This piece lines a bolt hole in a flexing pack of thin steel sheets and clamps the pack from one side. Measured from the flange pad or nut it rests on, the sheets lie from 8.5 to 18.7 mm, ±0.5 on the stack, with 28.56 mm H6 holes. A steel washer, 47 mm across with a 28.5 mm bore ground to IT5, lies from 18.7 to 27.2 mm and must be held on by this piece alone. A 25.4 mm h6 bolt passes through, wants an H7 bore after assembly, and clamps washer, sheets and this piece with 250 kN; it must never bear on this piece's far end. The bolt brings 72 kN along the bolt circle and about 41 kN outward, to stretch the sheets, which flex at the clamp once a turn. There is 55 mm of room round the bolt. The machine room is damp, and 1,600 are needed a year.

A head and barrel, turned from heat-treated 42CrMo4 bar with bore, barrel and seat cut in one chucking.

- **Barrel:** 28.54 mm slips through the sheets with 0.02 mm of play and grips the washer by 0.04. The piece is 26.4 mm long, 0.8 short of the washer's face, so 0.3 remains with the thinnest stack. A 1.2 mm taper starts the washer.
- **Bore:** the wall is only 1.6 mm, so the washer squeezes it. The bore is ground to 25.41 mm up to 13.6 mm, then widens over 8 mm to 25.43. The barrel's IT7 and the washer's IT5 let the grip run from 0.025 to 0.055 mm, and the bore closes by about 0.8 of that, 0.020 to 0.044. This spread of 0.024 is more than H7's 0.021, so no widening alone suits every fit: an end of 25.45 mm would come out at 25.430 in a light one, and H7 stops at 25.421, a miss of 0.009. From 25.43 the end closes to between 25.386 and 25.410 mm, never too wide but often too tight for the bolt, so the bore is honed to H7 once the washer is on. That is done in the assembled pack, which is then washed of grit before it is oiled.
- **Head:** 47 mm across, with a 44 mm flat seat. A 6 mm radius beyond it keeps the edge from notching the flexing sheet.
- **Root:** a shallow relief 3 mm wide takes the tool's corner radius below the seat, so the lowest sheet bears fully on the barrel. The remaining seat carries 250 kN / 584 mm² = 430 MPa.

Oil keeps off damp.

The part in build123d (millimetres):

```python
"""Bushing."""

from math import asin, degrees
from build123d import *

BOLT_D = 25.4  # ground h6 body of a 1 inch fitted bolt
SHEET = 0.6
SHEETS = 17
RING_D = 47
RING_H = 8.5
RIM_R = 1
SEAT_D = 44  # the flat that clamps the sheets
CROWN_R = 6  # eases the seat's edge, so that it doesn't notch the flexing sheets
CROWN_EDGE_R = 0.5
BORE_CHAMFER = 0.4
WASHER_BORE = 28.5  # ground to IT5
INTERFERENCE = 0.04  # in the washer; the barrel is turned to IT7
BORE_D = BOLT_D + 0.01  # the middle of H7
FLARE = 0.02  # of the bore's end, which the washer closes again; the bore is then honed to H7
FLARE_LENGTH = 8  # of the taper, from the middle of the stack
BARREL_SHORT = 0.8  # below the washer's face, so that the bolt clamps even the thinnest stack
LEAD_IN = 1.2
LEAD_IN_DEPTH = 0.3
UNDERCUT_DEPTH = 0.25  # in the seat, so that the lowest sheet bears fully on the barrel
UNDERCUT_WIDTH = 3
UNDERCUT_R = 0.22
BARREL_D = WASHER_BORE + INTERFERENCE
STACK = SHEETS * SHEET
HEIGHT = 2 * RING_H + STACK
BUSHING_H = HEIGHT - BARREL_SHORT
BORE_WALL = [(BORE_D / 2, 0), (BORE_D / 2, HEIGHT / 2),
             ((BORE_D + FLARE) / 2, HEIGHT / 2 + FLARE_LENGTH), ((BORE_D + FLARE) / 2, BUSHING_H)]


def crowned_disc():
    """The body of a head or washer: the face for flange or nut on z = 0, the crowned seat on top."""
    with BuildPart() as disc:
        with BuildSketch(Plane.XZ) as half:
            with BuildLine():
                sweep_angle = degrees(asin((RING_D - SEAT_D) / 2 / CROWN_R))
                crown = JernArc((SEAT_D / 2, RING_H), (1, 0), CROWN_R, -sweep_angle)
                Polyline(crown @ 1, (RING_D / 2, 0), (0, 0), (0, RING_H), crown @ 0)
            make_face()
            fillet(half.vertices().sort_by_distance(crown @ 1)[0], CROWN_EDGE_R)
            fillet(half.vertices().sort_by_distance((RING_D / 2, 0))[0], RIM_R)
        revolve(axis=Axis.Z)
    return disc.part


def mouths(ring):
    """The lower and the upper edge of a ring's bore."""
    faces = ring.faces().sort_by(Axis.Z)
    return [face.inner_wires()[0].edge() for face in (faces[0], faces[-1])]


r = BARREL_D / 2
with BuildPart() as bushing:
    add(crowned_disc())
    with BuildSketch(Plane.XZ):
        Polygon((0, 0), (r, 0), (r, BUSHING_H - LEAD_IN), (r - LEAD_IN_DEPTH, BUSHING_H), (0, BUSHING_H), align=None)
    revolve(axis=Axis.Z)
    with BuildSketch(Plane.XZ) as undercut:
        Polygon((r, RING_H), (r, RING_H - UNDERCUT_DEPTH), (r + UNDERCUT_WIDTH, RING_H), align=None)
        fillet(undercut.vertices().sort_by(Axis.Y)[0], UNDERCUT_R)
    revolve(axis=Axis.Z, mode=Mode.SUBTRACT)
    with BuildSketch(Plane.XZ):
        Polygon((0, 0), *BORE_WALL, (0, BUSHING_H), align=None)
    revolve(axis=Axis.Z, mode=Mode.SUBTRACT)
    chamfer(mouths(bushing), BORE_CHAMFER)

result = bushing.part
```
